A robotic mower's tail needs a cover between its two side skirts. Datum: middle of the chassis' rear wall, x forward, z from the ground.

- The chassis wall stands at x 0 (z 163) and leans to x 1 at z 100. It is flat to y ±54, then turns forward by 56° round a 14 mm radius.
- The chassis floor's underside is at z 100. It has blind holes for 4.2 mm thread-forming screws at x 22, y ±27.5.
- Skirts meet it at y ±68, with a 0.5 mm gap. Their outside there runs through (x, z) = (-36, 43), (-30, 102), (-2, 131), (17, 141), and must continue flush.
- The top cover's edge is above, at z 163.
- A caster swings below, round x 35, y 0. Its wheel sweeps 61 mm, up to z 70, and its fork 43 mm, up to z 79. A rib on the fork rises from z 79, 31 mm from the axis, to z 91 at the 16 mm hub, which ends at z 94. Above the hub the chassis' bearing tower, 31 mm across, comes down to z 95.
- Reversing downhill into a wall presses on it with up to 130 N.
- Sun, rain, hose jets. 60,000 a year.

The cover has to match two neighbours in shape, stay clear of the caster and take a 130 N push. ASA keeps its colour and toughness in the sun, and moulding gives the shaped skin in one piece.

The skin is 3.5 mm thick, thinning toward the top of the bulge to 2.2 mm at the scoop's sides. It is open underneath, so the mould needs no slides. A second, inner wall follows the chassis at a distance of 0.5 mm; a hard knock ends on that wall rather than on the screws alone. Two tabs, 3 mm thick and 20 mm wide, reach under the floor to the screw holes, where nobody sees the heads. From each tab two thin ribs run to the outer skin and carry the push forward. They reach 12 mm below the tab there, to z 85, and the caster still swings freely beneath, 1.3 mm clear where the fork's rib passes closest.

The ends are drafted by 0.6° along the seams, which keeps the gap even. The middle bulges backwards over a width of 88 mm and has a scooped top.

CAD program (FreeCAD, mm):

```python
"""Tail cover. Here x starts at the drive axle, so the brief's datum lies at x -333; y and z are the brief's."""

import math
import FreeCAD as App
import Part
from FreeCAD import Vector

SHELL = 3.5  # large covers
WALL = 3  # the tabs
GAP = 0.5  # between neighbouring covers
BIG_CLEAR = 4.8
RIM_Z = 163
SKIRT = [(43, -369, 132, 200, 30, 45), (102, -363, 129, 194, 28, 42), (131, -335, 94, 163, 20, 36), (141, -323, 64, 134, 12, 30)]  # z, rear x, corner y, side y, two radii
SKIRT_ANGLE, SKIRT_FOOT = 31, SKIRT[0][0]
SEAM_Y = 68
TAB_WIDTH = 20
TAB_TAIL = 9
TAB_RIB = 12
TAIL = (-387, -320, -44, 44, 11)
TAIL_TOP, TAIL_SLOPE = (-378, 124), 19
TAIL_SCOOP, TAIL_BLEND = (-371, -300, -33, 33, 5), 3
NECK = [(-333, -62, 14), (-203, -149, 40), (-60, -130, 100), (96, -130, 20)]
FLOOR_Z = 100
TAIL_SCREWS = [(-311, -27.5), (-311, 27.5)]


def tan(degrees):
    return math.tan(math.radians(degrees))


def both(right):
    """A symmetric outline from its right half."""
    return right + [(x, -y, r) for x, y, r in reversed(right)]


def oblong(x0, x1, y0, y1, r=0):
    return [(x0, y0, r), (x1, y0, r), (x1, y1, r), (x0, y1, r)]


def turns(corners):
    """Each corner with its radius, and the directions in which the outline comes and goes."""
    points = [Vector(c[0], c[1], 0) for c in corners]
    for k, c in enumerate(corners):
        come = (points[k] - points[k - 1]).normalize()
        go = (points[(k + 1) % len(points)] - points[k]).normalize()
        yield points[k], c[2] if len(c) > 2 else 0, come, go


def inset(corners, by):
    moved = []
    for p, r, come, go in turns(corners):
        q = p + Vector(-come.y - go.y, come.x + go.x, 0) * (by / (1 + come.dot(go)))
        moved.append((q.x, q.y, max(r - math.copysign(1, come.cross(go).z) * by, 0.3) if r else 0))
    return moved


def rim_edges(corners, z):
    arcs = []
    for p, r, come, go in turns(corners):
        p, half = p + Vector(0, 0, z), math.acos(max(-1, min(1, come.dot(go)))) / 2
        if r:
            reach = r * math.tan(half)
            middle = p + (go - come).normalize() * (r * (1 / math.cos(half) - 1))
            arcs.append((p - come * reach, middle, p + go * reach))
        else:
            arcs.append((p,))
    edges = []
    for arc, following in zip(arcs, arcs[1:] + arcs[:1]):
        if len(arc) == 3:
            edges.append(Part.Arc(*arc).toShape())
        edges.append(Part.LineSegment(arc[-1], following[0]).toShape())
    return edges


def outline(corners, z=0):
    return Part.Wire(rim_edges(corners, z))


def flank(low, high):
    """The face between two edges of a drafted body: a plane or a cone where it can be."""
    a, b = low.valueAt(low.FirstParameter), low.valueAt(low.LastParameter)
    d, c = high.valueAt(high.FirstParameter), high.valueAt(high.LastParameter)
    if isinstance(low.Curve, Part.Circle):
        centre, shift = low.Curve.Center, high.Curve.Center - low.Curve.Center
        if math.hypot(shift.x, shift.y) < 1e-7:
            axis = (a - centre).cross(low.tangentAt(low.FirstParameter))
            return Part.LineSegment(a, d).toShape().revolve(centre, axis, math.degrees(low.Length / low.Curve.Radius))
    elif (b - a).normalize().cross((c - d).normalize()).Length < 1e-7:
        return Part.Face(Part.makePolygon([a, b, c, d, a]))
    return Part.makeRuledSurface(low, high)


def stack(*levels):
    """A body with straight flanks through (outline, z) levels."""
    rings = [rim_edges(corners, z) for corners, z in levels]
    flanks = [flank(*pair) for low, high in zip(rings, rings[1:]) for pair in zip(low, high)]
    skin = Part.makeCompound([Part.Face(Part.Wire(rings[0])), *flanks, Part.Face(Part.Wire(rings[-1]))])
    skin.sewShape()
    return Part.makeSolid(skin.Shells[0])


def block(corners, z0, z1, draft=1):
    """It has this outline at z0, and narrows toward z1."""
    return stack((corners, z0), (inset(corners, tan(draft) * abs(z1 - z0)), z1))


def peg(d, z0, z1, draft=0.6):
    """A round boss or hole of diameter d at z0 that narrows toward z1."""
    return Part.makeCone(d / 2, d / 2 - tan(draft) * abs(z1 - z0), z1 - z0, Vector(0, 0, z0))


def across(profile, y0, y1):
    """A side view (x, z, radius) drawn out along y."""
    face = Part.Face(outline(profile))
    face.rotate(Vector(0, 0, 0), Vector(1, 0, 0), 90)
    face.translate(Vector(0, y0, 0))
    return face.extrude(Vector(0, y1 - y0, 0))


def above_slope(x, z, degrees, depth=0):
    """The space above the plane through (x, z) that falls toward the front, lowered by depth."""
    space = Part.makeBox(1000, 1000, 500, Vector(-500, -500, -depth))
    space.rotate(Vector(0, 0, 0), Vector(0, 1, 0), degrees)
    space.translate(Vector(x, 0, z))
    return space


def skirt_corners(level):
    _, rear, corner, side, r0, r1 = level
    return [(rear, -corner, r0), (rear + (side - corner) / tan(SKIRT_ANGLE), -side, r1), (-60, -side, 0)]


def skirt_ring(depth):
    """The ring round the tail, of which both skirts and the tail cover are parts."""
    drop, shift = (1, 0.45, 0.95, 1), (1, 0.97, 0.4, 0.3)
    return stack(*[(inset(both(skirt_corners(level)), depth * s), level[0] - depth * d) for level, d, s in zip(SKIRT, drop, shift)])


def neck_at(z, depth=0):
    return inset(both(NECK), depth + (RIM_Z - z) * tan(1))


def neck_body(depth, z0, z1):
    return stack((neck_at(z0, depth), z0), (neck_at(z1, depth), z1))


def tail_body(depth):
    x, z = TAIL_TOP
    top = oblong(x - 1, TAIL[1], TAIL[2] + 3, TAIL[3] - 3, TAIL[4])
    body = stack((inset(oblong(*TAIL), depth), SKIRT_FOOT - depth), (inset(top, 0.6 * depth + 0.5), 150))
    body = body.cut(above_slope(x, z, -TAIL_SLOPE, depth))
    if not depth:
        body = body.makeFillet(2, max(body.Faces, key=lambda f: f.CenterOfMass.z).Edges)
    body = body.fuse(skirt_ring(depth)).removeSplitter()
    if not depth:
        # the upright corners between the sides of the tail and the rear of the ring
        corners = [
            e for e in body.Edges
            if SKIRT_FOOT + 1 < e.CenterOfMass.z < SKIRT[2][0] - 1
            and TAIL[3] - 4 < abs(e.CenterOfMass.y) < TAIL[3]
            and e.CenterOfMass.x > SKIRT[0][1]
        ]
        body = body.makeFillet(TAIL_BLEND, corners)
    return body.cut(block(inset(oblong(*TAIL_SCOOP), -0.5 * depth), z + 2 - depth, 160, -8))


def hang_on_chassis(body, tabs):
    """The shell of a skirt or the tail, with an inner wall along the chassis and tabs that reach under its floor. Two ribs run from under each tab to the outer wall."""
    foot = FLOOR_Z - WALL
    middle = body(SHELL / 2)
    shell = body(0).cut(body(SHELL))
    shell = shell.fuse(neck_body(-SHELL - GAP, foot, 150).common(middle)).removeSplitter()
    shell = shell.cut(neck_body(-GAP, foot - 1, 151))
    for place, outward, deep in tabs:
        at, half = App.Placement(Vector(*place), App.Rotation(Vector(0, 0, 1), outward)), TAB_WIDTH / 2
        tab = block(oblong(-TAB_TAIL, 30, -half, half, 1.5), foot, FLOOR_Z, 3).transformed(at.toMatrix())
        shell = shell.fuse(tab.common(neck_body(-SHELL, foot - 1, 151))).removeSplitter()
        rib = across([(1 - TAB_TAIL, foot + 1), (-2, foot - deep), (30, foot - deep), (90, SKIRT_FOOT + 8), (90, 150), (1 - TAB_TAIL, 150)], -3, 3)
        rib = rib.common(block(oblong(-20, 100, -0.7, 0.7), SKIRT_FOOT - 1, 151, -0.5))
        for y in (2.5 - half, half - 2.5):
            placed = rib.translated(Vector(0, y, 0)).transformed(at.toMatrix())
            shell = shell.fuse(placed.common(middle).cut(neck_body(-SHELL / 2, foot + 0.5, 152))).removeSplitter()
        shell = shell.cut(peg(BIG_CLEAR, foot - 0.5, FLOOR_Z + 0.5, -1).translated(Vector(*place)))
    return shell


tail = hang_on_chassis(tail_body, [(place, 180, TAB_RIB) for place in TAIL_SCREWS])
tail = tail.common(block(oblong(-420, -280, GAP / 2 + 0.5 - SEAM_Y, SEAM_Y - GAP / 2 - 0.5), 30, 155, -0.6))

result = tail
Part.show(result)
```
